Two of these tighten the swivel lock of a bench vise by hand, without a spanner. Measure from the seat on the vise's foot.

- It turns on an M12 carriage bolt, pitch 1.75 mm, whose end stands 16 mm above the seat when tight. Two turns back must release the lock.
- The seat is a machined spot 26 mm across with a 13 mm hole.
- A 9.5 mm round bar passes through it crosswise and must slide freely. Leave at least 20 mm under the bar for fingers.
- The vise's housing is a wall 28 mm from the bolt's axis.
- A 300 N pull on the bar gives about 26 N m, and up to 13 kN in the bolt.
- Grit, oil and damp; 4,000 a year.

A tall round nut does this: thread at the bottom, cross hole at the top. At this volume it is turned, tapped and cross-drilled from bar, so I use free-cutting steel 11SMnPb30 with zinc plating.

The diameter is 24 mm. It stays inside the 26 mm seat and leaves 7 mm of steel on each side of the 10 mm cross hole. On the ring between the seat's hole and the nut's bottom chamfer, 13 kN makes about 46 MPa.

The thread is blind, so the bolt's end is covered. Its hole is 22.5 mm deep to the shoulder of the drill's point, and must not go deeper. A bottoming tap with a lead of two threads cuts about 19 mm of full thread in it, 3 mm more than the bolt needs when tight. The cross hole is centred at 32 mm, which leaves 4.5 mm above that shoulder and 27 mm under the bar for fingers. The point of the 10.2 mm drill takes 3 mm of the 4.5 mm, so about 1.4 mm stays solid; it carries no load. The nut is 44 mm high, with its top edge chamfered 1.5 mm for the hand.

CAD program (CadQuery, mm):

```python
"""Lock nut."""

import cadquery as cq

LOCK_THREAD = 12
LOCK_NUT_D, LOCK_NUT_H, LOCK_NUT_CHAMFER = 24, 44, 1.5
LOCK_TAP_DEPTH = 22.5
LOCK_BAR_Z = 32
LOCK_BAR_HOLE = 10

nut = (
    cq.Workplane("XY")
    .circle(LOCK_NUT_D / 2)
    .extrude(LOCK_NUT_H)
    .faces(">Z")
    .edges()
    .chamfer(LOCK_NUT_CHAMFER)
    .faces("<Z")
    .edges()
    .chamfer(0.5)
)
tap = cq.Workplane("XY").circle(LOCK_THREAD / 2).extrude(LOCK_TAP_DEPTH)
bar_hole = (
    cq.Workplane("YZ")
    .center(0, LOCK_BAR_Z)
    .circle(LOCK_BAR_HOLE / 2)
    .extrude(LOCK_NUT_D, both=True)
)

result = nut.cut(tap).cut(bar_hole)
```
